In the 24 V supply of a driverless stacker, this conductor joins the main fuse and the charging fuse to the main contactor. Take the contactor's M8 terminal as datum, its face 83 mm above the mounting wall. The main fuse's M8 terminal is 2 mm to the right and 71 mm up, and the charging fuse's M6 terminal 34 mm to the right and 71 mm up; both faces are 48 mm above the wall.

It carries 250 A from the main fuse to the contactor, and takes in up to 125 A from the charging fuse. A live strip on the contactor's second pole has its edge 19 mm to the left, and the body's side panel is 48 mm to the right. The yearly need is 120.

A cable for 250 A is about 14 mm thick and cannot bend within 71 mm while also dropping 35 mm, so the link is solid copper. The leg from contactor to main fuse is 25 × 3 mm, or 75 mm². Over about 106 mm it has 25 microohms and warms with 1.5 W at 250 A.

Two bends take it down from 83 to 48 mm. At the lower level a 20 mm wide arm runs on to the charging fuse; its 60 mm² is ample for 125 A. The left edge keeps 8 mm from the live strip, and the arm ends 5 mm short of the panel.

The blank is laser-cut with three clearance holes, bent and tin plated, so that the contact faces do not oxidise.

The model, in CadQuery:

```python
"""Feed link. Main fuse and charging fuse to the main contactor."""

import cadquery as cq

CLEAR = {3: 3.4, 4: 4.5, 5: 5.5, 6: 6.6, 8: 9, 10: 11, 12: 13.5}
CONTACTORS = ((-248, 940), (-328, 940), (333, 880))
CONTACT_X, CONTACT_Z, CONTACT_H = 15, 14, 83  # a contactor's terminals
FUSE_ROW_Z, MAIN_POLE, STRIP_POLE = 965, 30, 15  # the upright fuses' lower terminals stand in one row, so far from each holder's middle
FUSE_AT = (350, FUSE_ROW_Z + MAIN_POLE)
FUSE_H = 48
BRANCH_FUSES = [(x, FUSE_ROW_Z + STRIP_POLE) for x in (288, 316, 382)]  # steering, pump and charging
LINK_W, LINK_T, LINK_GAP, LINK_STEP_Z, LINK_EDGE = 25, 3, 8, 932, 10
SIDES = (-1, 1)

FEED_LINK = (1, (FUSE_AT[0], 8), (BRANCH_FUSES[2][0], 6))
MAIN_TERMINALS = {s: (CONTACTORS[2][0] + s * CONTACT_X, CONTACTORS[2][1] + CONTACT_Z) for s in SIDES}


def copper_link(s, *fuses):
    """75 mm2 of tinned copper for 250 A. It steps down from the contactor's terminal to the row of fuses. x runs from the truck's middle, y from the floor and z from the mounting wall: the datum, the contactor's M8 terminal, lies at x = 348, y = 894, z = 83."""
    inner, top = CONTACTORS[2][0] + s * LINK_GAP / 2, FUSE_ROW_Z + LINK_EDGE
    start, step = MAIN_TERMINALS[s][1] - LINK_EDGE, LINK_STEP_Z
    middle = inner + s * LINK_W / 2

    def bends(*corners):
        a, b = [cq.selectors.NearestToPointSelector((middle, y, z)) for y, z in corners]
        return a + b

    # The stepped strip, with its bends rounded inside and outside
    strip = (
        cq.Workplane("YZ", origin=(inner, 0, 0))
        .polyline([
            (start, CONTACT_H),
            (step, CONTACT_H),
            (step, FUSE_H),
            (top, FUSE_H),
            (top, FUSE_H + LINK_T),
            (step + LINK_T, FUSE_H + LINK_T),
            (step + LINK_T, CONTACT_H + LINK_T),
            (start, CONTACT_H + LINK_T),
        ])
        .close()
        .extrude(s * LINK_W)
        .edges("|X")
        .edges(bends((step, CONTACT_H), (step + LINK_T, FUSE_H + LINK_T)))
        .fillet(LINK_T)
        .edges("|X")
        .edges(bends((step, FUSE_H), (step + LINK_T, CONTACT_H + LINK_T)))
        .fillet(2 * LINK_T)
    )

    # The arm along the row of fuses
    end, low = fuses[-1][0] + s * (LINK_EDGE - 1), FUSE_ROW_Z - LINK_EDGE
    arm = (
        cq.Workplane("XY", origin=(0, 0, FUSE_H))
        .polyline([(inner, low), (end, low), (end, top), (inner, top)])
        .close()
        .extrude(LINK_T)
        .edges("|Z")
        .edges(">X" if s > 0 else "<X")
        .fillet(4)
    )

    link = strip.union(arm)
    for x, y, d in [(*MAIN_TERMINALS[s], 8)] + [(x, FUSE_ROW_Z, d) for x, d in fuses]:
        link = (
            link.copyWorkplane(cq.Workplane("XY", origin=(0, 0, CONTACT_H + LINK_T)))
            .pushPoints([(x, y)])
            .hole(CLEAR[d])
        )
    return link


result = copper_link(*FEED_LINK)
```
